A lighting frame's posts need an end plate at top and bottom, 40,000 a year, to bolt them to the parts above and below. The post is a 40 x 40 mm lipped channel of 1.5 mm steel with 3 mm outside corners, cut square and permanently fixed to the plate. With the post's axis as datum, its open side faces +x and its lips end at x = 20 mm. The mating parts take two M8 bolts, at x = 0 and x = 35 mm, with 18 mm washers or 17.9 mm flange nuts. The two bolts keep the post from turning. The cross-member on top is 40 mm wide, and the plate should stay under it, which limits it to x = 53 mm. Each of the frame's four posts passes just under 50 N downward. Service is indoors and dry.

A flat plate does the job: 70 x 40 mm in 3 mm S235, covering the post's end and running on to x = 50 mm. That leaves 10.5 mm of steel beyond the outer hole. The plate is twice the post's wall, so it stays flat under the bolts and still welds well to 1.5 mm sheet.

The two holes are 9 mm, for M8 with easy clearance. The outer washer starts 6 mm from the post's lips, clear of the weld. The inner one has 9.5 mm to the post's walls.

The corners have a 3 mm radius, which follows the post's own corners and holds powder better than a sharp point. At 40,000 a year the plate is pierced and blanked from strip, then tumbled to take off the burr. It is MIG welded to the post in a jig, and the two are powder coated together.

The part in CadQuery (millimetres):

```python
"""Tab. Origin on the post's axis; it overhangs toward +x."""

import cadquery as cq

CLEAR_M8 = 9
CORNER_R = 3
SECTION = 40
TAB_L, TAB_T = 70, 3
TAB_PITCH = 35  # the inner bolt stands inside the post and is tightened first, through its open side
TAB_HOLES = [(0, 0), (TAB_PITCH, 0)]

tab = (
    cq.Workplane("XY")
    .center((TAB_L - SECTION) / 2, 0)
    .rect(TAB_L, SECTION)
    .extrude(TAB_T)
    .edges("|Z")
    .fillet(CORNER_R)
)
tab = tab.cut(
    cq.Workplane("XY").pushPoints(TAB_HOLES).circle(CLEAR_M8 / 2).extrude(TAB_T)
)

result = tab
```
